The tail of a field rover is an open channel: a floor and two upright plates, 240 mm apart inside. Between them, 366.5 mm above the floor, runs a 60 mm square beam, 220 mm long, with a 10 mm plate, 110 mm high, at each end. The rear wheel arms bolt on there, and a wheel that is pushed sideways racks the channel with up to 3.4 kN. A cross wall under the beam has to keep it square. Where it stands, each upright plate has a window from 45 to 228 mm above the floor. Five cables need grommet holes of 25 mm: at 310 mm above the floor, 70 mm left of the middle and on the middle; at 242 mm, 78 mm right; at 120 mm, 52 and 88 mm left. Rainwater on the floor must get past to the drains. One per rover, 40 a year.

A flat sheet welded to the floor, the upright plates and the beam resists racking in shear, where even thin steel is strong. The narrowest row has two 25 mm holes where the width steps in to 220 mm, so 3.4 kN acts on 170 x 3 mm, or 7 MPa. Beside the windows the sheet's edges are free for 183 mm, and there it bends as well: 3.4 kN x 183 / 2 mm is 311 N m, which on 3 x 240² / 6 = 28,800 mm³ makes 11 MPa. Three millimetres of S235 is therefore chosen for easy welding, not for strength.

The sheet is 240 mm wide from the floor up to 311.5 mm, where the arms' plates begin. From there it narrows to 220 mm to pass between them, and it ends at 336.5 mm, against the underside of the beam.

The five cable holes are cut with the outline, and a half-round notch of 12 mm radius at the foot lets the water through. It is one laser-cut blank with no bends, since the welded edges already hold it flat.

The part in CadQuery (millimetres):

```python
"""Tail bulkhead. Drawn flat: x runs from the rover's middle to its left, and y is the height above the ground, with the floor at 310. It stands under the tail beam, and keeps the tail square when one rear wheel is pushed sideways."""

from math import cos, radians, tan
import cadquery as cq

TRACK = 980
REAR_ARM_ANGLE = 33
BELLY_Z, BELLY_T = 307, 3
FLOOR_Z = BELLY_Z + BELLY_T
POST = 60
TAIL_X = 125
TAIL_T = 5
BULKHEAD_T = 3
HARD_POINT = (130, 110)
HARD_POINT_T = 10
ROOT_T = 12
REAR_ROOT_X = TAIL_X + ROOT_T
CABLE_WAY = 25
ARM_Z = 766
ARM_BEND = 210
ARM_SLOPE = 23
REAR_REACH = (TRACK / 2 - REAR_ROOT_X) / cos(radians(REAR_ARM_ANGLE))
CRANK_X = -78
CHARGE_SOCKET, RELEASE_SOCKET, ISOLATOR, ISOLATOR_POLES = (70, 620), (0, 620), (70, 430), 36  # (x, height) of what the cables run to; the last is the distance between the isolator's poles


def slope(angle):
    return tan(radians(angle))


def arm_height(reach):
    return ARM_Z - (reach - ARM_BEND) * slope(ARM_SLOPE)


TAIL_BEAM_L = 2 * (TAIL_X - TAIL_T - HARD_POINT_T)
CYLINDER_PORT = (CRANK_X, 552)
BULKHEAD_PORTS = [CHARGE_SOCKET, RELEASE_SOCKET, CYLINDER_PORT, *[(ISOLATOR[0] + side * ISOLATOR_POLES / 2, ISOLATOR[1]) for side in (-1, 1)]]

half, root = TAIL_X - TAIL_T, arm_height(REAR_REACH)
side = [(half, FLOOR_Z), (half, root - HARD_POINT[1] / 2), (TAIL_BEAM_L / 2, root - HARD_POINT[1] / 2), (TAIL_BEAM_L / 2, root - POST / 2)]
plate = (
    cq.Workplane("XY")
    .polyline(side + [(-x, z) for x, z in side[::-1]])
    .close()
    .extrude(BULKHEAD_T)
    .pushPoints(BULKHEAD_PORTS)
    .circle(CABLE_WAY / 2)
    .cutBlind(BULKHEAD_T)
    .pushPoints([(0, FLOOR_Z)])  # lets water through to the drains
    .circle(12)
    .cutBlind(BULKHEAD_T)
)

result = plate
```
